Design the rear half of a three-pole breaker's case, 1250 A and 690 V. It holds the conductors and separates the poles, which are 115 mm apart. Sizes run from the joint with the front half, the underside and the middle pole.

- The case is 292 mm high. Steel cheeks lie against its sides at 173 mm.
- In each pole, 60 × 15 mm bars leave rearward at heights 43 and 158. Their feet bear on a face 26 mm behind the joint, with M6 threads 15 mm either side of the pole's middle at heights 25.5 and 175.5.
- Contact carriers pivot in the joint plane at height 76, in 12 mm bushes 36.5 to 42 mm either side of each pole's middle. This half alone locates them.
- A current sensor, 96 × 70.4 mm, surrounds each lower bar, 35 mm behind the joint.
- Arc chutes rest at height 282.
- Screws join the halves 57.5 and 165 mm either side of the middle pole, at heights 8 and 188. Others enter from the cheeks, 44 mm behind the joint at heights 85 and 136; from the chutes, 42 mm behind it in each pole's middle; and from behind, 30 mm either side of that middle, for the sensors at height 85 and their wires' cover at 136.
- The sensors' wires run to the front at height 110, 57.5 mm left of the middle pole. The screws of a rack on each cheek end at the case's side, at height 35.

A 50 kA fault pushes a bar sideways with 1.4 kN. Bars run hot, and arcs burn inside. Yearly: 20,000.

This half has to insulate, carry force and stay stiff beside hot copper. Compression-moulded SMC does all three; a thermoplastic would soften at the bars.

Three compartments, 104 mm wide at the joint, leave 11 mm walls between the poles and 6 mm at the sides. A 9 mm rear wall takes the bars' feet, with countersunk holes for their screws. If one bar's window took the whole side force, the pressure would be 1,400 / (15 × 9) = 10 MPa.

Behind that wall the case is open in pockets. They house the sensors and avoid a thick block of moulding.

The joint runs through the carriers' axis, so the bushes drop into half-round seats in ribs. Because the seats that locate them are all in this half, a step between the halves can't put the pivots out of line.

Tongues 6 mm high rise from the walls between the poles and enter the front half, so most of the joint has no straight path from pole to pole. Draft is 0.5 to 1° on most walls.

The model, in CadQuery:

```python
"""Rear case. x runs from the middle pole, y rearward and z up; the joint lies at y = 215 and the underside at z = 62."""

import math
import cadquery as cq

SIDES = (-1, 1)
DRAFT = 0.5
PILOTS = {2.9: 2.5, 4.8: 4.2}
POLE_PITCH = 115
POLES_X = (-POLE_PITCH, 0, POLE_PITCH)
WEB_X = POLE_PITCH / 2  # walls between the poles
POLE_WALLS_X = [k * WEB_X for k in (-3, -1, 1, 3)]
BAR_W = 60
BAR_T = 15
LOWER_Z = 105
UPPER_Z = 220
HEEL_H = 20
HEEL_SCREW_X = 15
HEEL_UP = (BAR_T + HEEL_H) / 2
CASE_Y, SPLIT_Y, CASE_Z = (104, 273), 215, (62, 354)
CASE_HALF, RIM_HALF, RIM_Z, BAY_HALF = 173, 184, 293, 52
SIDE_RIBS, BARRIER_SLOT, BARRIER_Z = ((250, 4), (271, 7)), 3, (300, 352)
BACK_WALL = (241, 250)
BEAM_Z = (330, 344)
CASE_SCREWS = [(s * x, z) for s in SIDES for x in (WEB_X, 165) for z in (70, 250)]
CHEEK_SCREWS = ((150, 138), (190, 138), (259, 147), (150, 198), (190, 198), (259, 198))
CARRIER = (SPLIT_Y, 138)
CARRIER_HALF = 33
CARRIER_CHEEK_T = 3
CARRIER_BUSH_X, CARRIER_BUSH_D, CARRIER_BUSH_L = CARRIER_HALF + CARRIER_CHEEK_T + 0.5, 12, 5.5
RACK_SCREWS = ((218, 97), (236, 97), (254, 97))
CHUTE_SCREWS_Y = (121, 257)
LID_Y = (130, 247)
LEDGE_HALF = BAY_HALF + 2
SENSOR_SCREWS = ((-30, 42), (30, 42))
SENSOR_LEADS_W = 10
TUNNEL, TUNNEL_D = (-WEB_X, 172), 11  # takes the sensors' wires to the front
TONGUES_Z, TONGUE_W, TONGUE_H, TONGUE_R = ((80, 158), (186, 240), (260, 342)), 3.6, 6, 1.5  # the halves overlap between the poles
LAPS_Z, LAP_X = ((84, 240), (260, 290)), (167.2, 170)  # and in the side walls
WIRE_COVER_SCREWS = [(x + u, 198) for x in POLES_X for u, _ in SENSOR_SCREWS]
TIE_SCREW = 6.5
REAR_TIES = [(x, TUNNEL[1]) for x in (-88, -27, 88)]


def symmetric(*right_half):
    """An outline from its right half, listed from the bottom up."""
    return [*right_half, *[(-u, v) for u, v in reversed(right_half)]]


def rect(u0, u1, v0, v1):
    return [(u0, v0), (u1, v0), (u1, v1), (u0, v1)]


def centred(at, width, height):
    return rect(at[0] - width / 2, at[0] + width / 2, at[1] - height / 2, at[1] + height / 2)


def in_each_pole(*right_half):
    return [[(x + u, v) for u, v in symmetric(*right_half)] for x in POLES_X]


def inset(outline, distance):
    """Moves the sides of a counterclockwise outline inward, with sharp corners."""
    moved = []
    for k, (u, v) in enumerate(outline):
        (u0, v0), (u1, v1) = outline[k - 1], outline[(k + 1) % len(outline)]
        a, b = math.hypot(u - u0, v - v0), math.hypot(u1 - u, v1 - v)
        na, nb = ((v0 - v) / a, (u - u0) / a), ((v - v1) / b, (u1 - u) / b)
        scale = distance / (1 + na[0] * nb[0] + na[1] * nb[1])
        moved.append((u + scale * (na[0] + nb[0]), v + scale * (na[1] + nb[1])))
    return moved


def frustum(plane, outline, height, draft):
    """A prism on a plane; with draft it narrows toward the end."""
    far_outline = inset(outline, abs(height) * math.tan(math.radians(draft)))
    near = [plane.toWorldCoords((u, v, 0)) for u, v in outline]
    far = [plane.toWorldCoords((u, v, height)) for u, v in far_outline]
    sides = [[near[k - 1], near[k], far[k], far[k - 1]] for k in range(len(near))]
    faces = [cq.Face.makeFromWires(cq.Wire.makePolygon(loop, close=True)) for loop in (near, far, *sides)]
    return cq.Solid.makeSolid(cq.Shell.makeShell(faces))


def along_y(outlines, start, end, draft=0, corners=0):
    """Extrudes outlines in (x, z). corners rounds the drafted edges."""
    plane = cq.Plane.named("XZ", (0, start, 0))
    prisms = [frustum(plane, outline, start - end, draft) for outline in outlines]
    if corners:
        prisms = [cq.Workplane(obj=prism).edges("not #Y").fillet(corners).val() for prism in prisms]
    return cq.Workplane().newObject(prisms)


def discs(diameter, centres, start, end):
    """Cylinders along y, with centres in (x, z)."""
    return cq.Workplane("XZ", origin=(0, start, 0)).pushPoints(centres).circle(diameter / 2).extrude(start - end)


def cones(diameter, centres, start, end, draft):
    """Drafted discs, which narrow toward the end."""
    length = abs(end - start)
    end_radius = diameter / 2 - length * math.tan(math.radians(draft))
    way = cq.Vector(0, math.copysign(1, end - start), 0)
    return cq.Workplane().newObject(
        [cq.Solid.makeCone(diameter / 2, end_radius, length, cq.Vector(x, start, z), way) for x, z in centres]
    )


BARS_AT = [(x, z) for x in POLES_X for z in (LOWER_Z, UPPER_Z)]
HEELS_AT = [(x, z) for x in POLES_X for z in (LOWER_Z - HEEL_UP, UPPER_Z + HEEL_UP)]
SENSOR_SCREWS_AT = [(x + u, LOWER_Z + v) for x in POLES_X for u, v in SENSOR_SCREWS]
CASE_SCREW_Y = CASE_Y[1] - 6

back, (inside, wall), low, rib = CASE_Y[1], BACK_WALL, CASE_Z[0] + 6, BAY_HALF - 10
top, seat = CASE_Z[1] + 2, CARRIER_BUSH_X
screws = [(y, z) for y, z in CHEEK_SCREWS if y > SPLIT_Y]

# Three compartments that are open at the split; ribs carry the pivots' bushes and take the screws
case = along_y(
    [symmetric((CASE_HALF, CASE_Z[0]), (CASE_HALF, RIM_Z), (RIM_HALF, RIM_Z), (RIM_HALF, CASE_Z[1]))],
    SPLIT_Y, back, DRAFT,
)
case = case.union(along_y([centred((0, z), 2 * CASE_HALF, 12) for _, z in screws], SPLIT_Y, back))  # seats for the cheeks
case = case.union(
    along_y([centred((0, z), 2 * (CASE_HALF + high), 6) for z, high in SIDE_RIBS], SPLIT_Y, back, DRAFT, corners=1.5)
)
tee = ((seat, 10), (seat + 8, 10), (seat + 11, 6), (BAY_HALF, 6))
ribs = [(u, CARRIER[1] + s * v) for s in SIDES for u, v in tee[::s]]
ribs += [corner for z0, z1 in ((192, 204), (244, 256)) for corner in ((BAY_HALF, z0), (rib, z0), (rib, z1), (BAY_HALF, z1))]
case = case.cut(
    along_y(in_each_pole((rib - 1, low), (BAY_HALF, low + 13), *ribs, (BAY_HALF, top)), SPLIT_Y, inside, DRAFT)
)
case = case.cut(along_y(in_each_pole((BAY_HALF - 1.2, BEAM_Z[1]), (BAY_HALF - 1, top)), inside, back))
ledge = cq.Plane.named("XY", (0, 0, BEAM_Z[1]))
for outline in in_each_pole(*[(LEDGE_HALF, y) for y in LID_Y]):
    case = case.cut(cq.Workplane(obj=frustum(ledge, outline, top - BEAM_Z[1], -DRAFT)))
case = case.union(cones(TUNNEL_D + 9, [TUNNEL], inside, SPLIT_Y, DRAFT))
case = case.cut(cones(TUNNEL_D, [TUNNEL], SPLIT_Y, back, DRAFT))
case = case.cut(along_y([centred((s * 175.5, 314), 8, 32) for s in SIDES], SPLIT_Y, back - 5, DRAFT, corners=2))
for x in POLES_X:
    case = case.cut(
        cq.Workplane("YZ", origin=(x, 0, 0))
        .pushPoints([CARRIER])
        .circle(CARRIER_BUSH_D / 2)
        .extrude(seat + CARRIER_BUSH_L, both=True)
    )
for s in SIDES:
    case = case.cut(
        cq.Workplane("YZ", origin=(s * CASE_HALF, 0, 0)).pushPoints(screws).circle(PILOTS[4.8] / 2).extrude(-s * 13)
    )

for pocket in (
    ((rib - 1, low), (BAY_HALF, low + 13), (BAY_HALF, 141)),
    ((BAY_HALF, 204), (BAY_HALF, 242), (rib, 242), (rib, 258), (BAY_HALF, 258), (BAY_HALF, BEAM_Z[0])),
):
    case = case.cut(along_y(in_each_pole(*pocket), back, wall, 1))

# for the sensors' wires
trough = in_each_pole((SENSOR_LEADS_W / 2, 139), (SENSOR_LEADS_W / 2, 153), (BAY_HALF, 153), (BAY_HALF, 192))
case = case.cut(along_y(trough, back, wall, 1))
case = case.cut(along_y([centred((0, TUNNEL[1]), 2 * POLE_PITCH, TUNNEL_D + 5)], back, wall, 1))
case = case.cut(discs(PILOTS[2.9], [(x, z + TIE_SCREW) for x, z in REAR_TIES], wall, wall - 5.6))
case = case.cut(
    along_y([centred((s * CASE_HALF, RACK_SCREWS[0][1]), 2.4, 8) for s in SIDES], SPLIT_Y, back, -DRAFT)
)  # clears the tips of the racks' screws

tongues = [centred((s * WEB_X, (z0 + z1) / 2), TONGUE_W, z1 - z0) for s in SIDES for z0, z1 in TONGUES_Z]
case = case.union(along_y(tongues, SPLIT_Y, SPLIT_Y - TONGUE_H, 2, corners=TONGUE_R))
laps = [rect(*sorted(s * x for x in LAP_X), z0, z1) for s in SIDES for z0, z1 in LAPS_Z]
case = case.union(along_y(laps, SPLIT_Y, SPLIT_Y - TONGUE_H, 2, corners=1))
lips = [rect(x + s * BARRIER_SLOT - 1.5, x + s * BARRIER_SLOT + 1.5, *BARRIER_Z) for x in POLE_WALLS_X for s in SIDES]
case = case.union(along_y(lips, back, back + 8, 1))  # slots for barriers between the poles

case = case.cut(along_y([centred(at, BAR_W + 0.4, BAR_T + 0.4) for at in BARS_AT], inside, wall, -DRAFT))
case = case.cut(cones(13, CASE_SCREWS, back, CASE_SCREW_Y, 1))
case = case.cut(along_y([centred(at, 7.6, 7.6) for at in CASE_SCREWS], SPLIT_Y, CASE_SCREW_Y - 5, DRAFT, corners=3))
case = case.cut(discs(6.6, CASE_SCREWS, CASE_SCREW_Y, SPLIT_Y))
case = case.cut(discs(PILOTS[2.9], SENSOR_SCREWS_AT + WIRE_COVER_SCREWS, back, back - 13))
case = case.cut(
    cq.Workplane("XY", origin=(0, 0, BEAM_Z[1]))
    .pushPoints([(x, CHUTE_SCREWS_Y[1]) for x in POLES_X])
    .circle(PILOTS[4.8] / 2)
    .extrude(BEAM_Z[0] - 1 - BEAM_Z[1])
)

# Clearance holes for ISO 10642 screws
case = (
    case.copyWorkplane(cq.Workplane("ZX", origin=(0, wall, 0)))
    .pushPoints([(z, x + s * HEEL_SCREW_X) for x, z in HEELS_AT for s in SIDES])
    .cskHole(2 * 0.55 * 6, 2 * 1.12 * 6, 90, wall - inside)
)

result = case
```
